- Carries a gimbal's camera clamp, and sets the camera's height for balance.
- Datum: camera centre on the tilt axis. The lens looks along −x, y is the tilt axis, z is up.
- Tilt arm: upright groove 20 wide, x = −41 to −21, floor at y = −61.8, mouth at y = −55. An M5 thumb screw enters through the floor at x = −31, z = −31. The arm and its groove end below at z = −69. The cradle moves 24 mm down and 18 mm up, and must stay square.
- Clamp: rests at z = −61 and slides 25 mm along y. It has a 14 mm guide rib, 2.8 mm deep, at x = −1, and an M5 screw from below, starting at y = −44.
- Sensor housing: under z = −68, two M2 screws at x = −30, y = −34.5 and −11.5. Its thin cable comes from the arm to x = −26, y = −23.
- Lowered, the lower edge at x = −41 passes close to another arm. In the lowest 12 mm of travel, with a sideways slide at its end, the robot's control keeps the roll within 10° to stay clear of it.
- Load: 4 kg, up to 80 mm from the arm. 100 a year.

The load hangs to one side of its guide, so I make an L in one piece, milled from a 6061-T6 block: a 7 mm bed under the clamp and a tongue 46 mm high in the arm's groove.

The tongue is 19.96 mm wide. Its fit keeps the bed from turning in the groove. The groove is open toward the camera, so the thumb screw must also hold the tongue against the floor as the load tips it. At the lowest setting the screw sits 14 mm above the arm's lower end, and the load pulls it with 4 × 9.81 × 0.087 / 0.014 = about 240 N. With the lens straight down, the load tips the tongue over its side edge, 10 mm from the screw, and pulls with 4 × 9.81 × 0.087 / 0.010 = about 340 N. Tightened by hand to 0.5 Nm, an M5 gives about 500 N: enough at rest, but a sudden stop can double the pull to about 680 N, and the tongue would then lift off the floor. So the thumb screw needs a hexagon socket in its head, and is tightened with a key to 1 Nm, which gives about 1000 N. At the root, 4 × 9.81 × 0.08 = 3.1 Nm bends a section of 20 × 7 mm: about 20 N/mm², low enough for sudden stops.

The bed has a groove 14 mm wide and 3 mm deep for the clamp's rib, and a 5.5 mm slot through it for the sliding screw. A 4 mm channel underneath leads the sensor's cable in. A round notch beside the tongue opens the way for it and frees the inside corner for the cutter.

A 3 mm chamfer on the lower front edge gives room beside the other arm. It is not enough alone: in the lowest 12 mm, with a sideways slide at its end, the corner would strike that arm at full roll, so the 10° limit must stay in force.

The part in build123d (millimetres):

```python
"""Cradle."""

from typing import NamedTuple
from build123d import *

CAMERA_ASIDE = 12
SLIP = 0.04
PITCH = {2: 0.4, 2.5: 0.45, 3: 0.5, 4: 0.7, 5: 0.8, 6: 1, 6.35: 1.27, 12: 1.5}
CLEAR = {2: 2.4, 2.5: 2.9, 3: 3.4, 4: 4.5, 5: 5.5, 6: 6.6}


class Holes(NamedTuple):
    """Equal holes that start on a plane and run against its normal."""

    plane: Plane
    at: list
    d: float
    depth: float
    kind: str = "drill"  # drill, flat (with a flat floor), ream or tap
    blind: bool = False
    counterbore: tuple = None  # diameter, depth
    countersink: float = None
    fine: float = None  # a pitch other than the usual

    @property
    def pitch(self):
        return self.fine or PITCH[self.d]

    def places(self, sunk=0):
        """Where a screw's head bears in each hole."""
        down = sunk + (self.counterbore[1] if self.counterbore else 0)
        return [self.plane.location * Pos(x, y, -down) for x, y in self.at]


def top(z):
    return Plane.XY.offset(z)


def under(z):
    """A face that looks down; its y is the piece's -y."""
    return Plane((0, 0, z), x_dir=(1, 0, 0), z_dir=(0, 0, -1))


def flipped(points):
    return [(x, -y) for x, y in points]


DOWN = (Align.CENTER, Align.CENTER, Align.MAX)


def drill(*sets):
    """Cuts holes into the piece that is being built. A blind thread has three pitches of core hole under it."""
    for h in sets:
        with Locations(*[h.plane.location * Pos(x, y) for x, y in h.at]):
            Cylinder(h.d / 2, h.depth, align=DOWN, mode=Mode.SUBTRACT)
            if h.kind == "tap" and h.blind:
                Cylinder((h.d - h.pitch) / 2, h.depth + 3 * h.pitch, align=DOWN, mode=Mode.SUBTRACT)
            if h.kind == "ream" and h.blind:
                Cylinder(round(h.d - 0.2, 1) / 2, h.depth + 1.2, align=DOWN, mode=Mode.SUBTRACT)
            if h.kind == "drill" and h.blind:
                with Locations((0, 0, -h.depth)):
                    Cone(0, h.d / 2, 0.3 * h.d, align=DOWN, mode=Mode.SUBTRACT)
            if h.counterbore:
                Cylinder(h.counterbore[0] / 2, h.counterbore[1], align=DOWN, mode=Mode.SUBTRACT)
            if h.countersink:
                Cone(h.d / 2, h.countersink / 2, (h.countersink - h.d) / 2, align=DOWN, mode=Mode.SUBTRACT)


def disc(d, x=0, y=0):
    with BuildSketch() as sketch:
        with Locations((x, y)):
            Circle(d / 2)
    return sketch.sketch


def groove(points, width):
    """A slot of one width along a chain of straights."""
    with BuildSketch() as sketch:
        for a, b in zip(points, points[1:]):
            SlotCenterPoint(((a[0] + b[0]) / 2, (a[1] + b[1]) / 2), b, width)
    return sketch.sketch


def cut(shape, plane, depth):
    """Sinks a flat shape into a face of the piece that is being built."""
    extrude(plane * shape, amount=depth, dir=-plane.z_dir, mode=Mode.SUBTRACT)


GM_LENGTH = 40
TILT_Y = CAMERA_ASIDE - 103
HANGER_Y = TILT_Y + GM_LENGTH - CAMERA_ASIDE
HANGER_T = 8
CRADLE_X = (-41, 9)
CRADLE_Z = (-68, -56)
CRADLE_MID, CRADLE_ROOT = sum(CRADLE_X) / 2, HANGER_Y + HANGER_T + 0.2
TONGUE, TONGUE_TOP = (20, 7), -22  # the cradle's tongue runs in a groove of the arm, which keeps it square: width, thickness
TONGUE_X, GROOVE_Y = CRADLE_X[0] + (TONGUE[0] - SLIP) / 2, CRADLE_ROOT - TONGUE[1]
BALANCE_Z = -31
CRADLE_CHAMFER = 3  # with the roll limit, its front edge clears the other arm at the lowest setting
POD_AT = (-26, -23)
POD_SCREWS = 23
BED_Z, BED_END, SIDEWAYS = -61, -6.5, 25
SLIDE_AT = (-1, -44)
SLIDE_RIB = (14, 3)
tongue_thread = Holes(Plane.XZ.offset(-GROOVE_Y), [(TONGUE_X, BALANCE_Z)], 5, TONGUE[1], "tap")
cradle_pod_holes = Holes(under(CRADLE_Z[0]), flipped([(POD_AT[0] - 4, POD_AT[1] + s * POD_SCREWS / 2) for s in (-1, 1)]), 2, BED_Z - CRADLE_Z[0], "tap")
CRADLE_WAY, CRADLE_NOTCH = ([(CRADLE_MID, HANGER_Y), (CRADLE_MID, -44), POD_AT], 4, 5), 11  # the notch lets the cable in, and frees the tongue's corner
SLIDE_SLOT = [SLIDE_AT, (SLIDE_AT[0], SLIDE_AT[1] + SIDEWAYS)]

low = CRADLE_Z[0]
with BuildPart() as cradle:
    with Locations((CRADLE_X[0], CRADLE_ROOT, low)):
        Box(CRADLE_X[1] - CRADLE_X[0], BED_END - CRADLE_ROOT, BED_Z - low, align=Align.MIN)
    with Locations((CRADLE_X[0], GROOVE_Y, low)):
        Box(TONGUE[0] - SLIP, TONGUE[1], TONGUE_TOP - low, align=Align.MIN)
    chamfer(cradle.faces().sort_by(Axis.Z)[0].edges().group_by(Axis.X)[0], CRADLE_CHAMFER)
    cut(disc(CRADLE_NOTCH, CRADLE_X[0] + TONGUE[0] - SLIP + CRADLE_NOTCH / 2, CRADLE_ROOT), top(BED_Z), BED_Z - low)
    cut(groove([(SLIDE_AT[0], y) for y in (CRADLE_ROOT, BED_END)], SLIDE_RIB[0]), top(BED_Z), SLIDE_RIB[1])
    cut(groove(SLIDE_SLOT, CLEAR[5]), top(BED_Z), BED_Z - low)
    cut(groove(*CRADLE_WAY[:2]), top(low), -CRADLE_WAY[2])
    drill(tongue_thread, cradle_pod_holes)

result = cradle.part
```
